A drone's radio and control electronics share one small shelf, of which three a year are built. From its centre, four M3 standoffs carry it on 128 x 52 mm, and a stack of circuit boards hangs below on four M3 bolts on 79 x 42 mm; on top go a flight controller of 84 x 44 mm, on four 12 mm soft pads spaced 56 x 28 mm about a point at +6 mm, a radio receiver 18 mm long at -53 mm, and two upright 2.4 GHz aerials with 6 mm threaded sockets and 14 mm bodies at -75 mm, 16 mm to each side. A second receiver, also 18 mm long, sticks underneath at +77 mm, and everything together weighs about 0.35 kg and must survive a 5 g landing.

Aerials stand on this shelf and live boards hang from it, so I want a sheet that neither screens radio nor conducts. Phenolic laminate meets both wishes, and I rout it from 2 mm sheet.

The length follows from what sits at the ends. The aerials reach to -82 mm and the lower receiver to +86 mm, so the shelf is 174 mm long. It is 72 mm wide.

Clearance holes of 3.4 mm take the standoffs and the stack's bolts, and 6.5 mm holes take the aerials. Between the soft pads a vent of 38 x 42 mm opens the boards below to the air. It clears the pads by 3 mm.

The vent is also the weakest section. At 5 g each end carries 8.6 N over the 24.5 mm from bolt to standoff, or 210 N mm. The 30 mm of width left there has a modulus of 20 mm³, so the stress is 11 MPa.

CAD program (CadQuery, mm):

```python
"""Deck."""

import cadquery as cq

CLEAR = {2.5: 2.7, 3: 3.4, 4: 4.5}  # clearance holes by thread
THIN_T = 2
CORNER_R = 6
DECK = (174, 72)
DECK_POSTS = (128, 52)
BOARD_HOLES = (79, 42)
PILOT_X = 6
DAMPERS = (56, 28)
ANTENNA_X = -75
ANTENNA_Y = 16


def corners(length, width, x=0):
    return [(x + i * length / 2, j * width / 2) for i in (-1, 1) for j in (1, -1)]


ANTENNAS = [(ANTENNA_X, s * ANTENNA_Y) for s in (1, -1)]

vent = (
    cq.Workplane("XY")
    .center(PILOT_X, 0)
    .rect(DAMPERS[0] - 18, BOARD_HOLES[1])
    .extrude(THIN_T)
    .edges("|Z")
    .fillet(CORNER_R)
)

deck = (
    cq.Workplane("XY")
    .rect(*DECK)
    .extrude(THIN_T)
    .edges("|Z")
    .fillet(CORNER_R)
    .cut(vent)
)
deck = (
    deck.cut(
        cq.Workplane("XY")
        .pushPoints(corners(*DECK_POSTS) + corners(*BOARD_HOLES))
        .circle(CLEAR[3] / 2)
        .extrude(THIN_T)
    )
    # RP-SMA bulkheads
    .cut(cq.Workplane("XY").pushPoints(ANTENNAS).circle(6.5 / 2).extrude(THIN_T))
)

result = deck
```
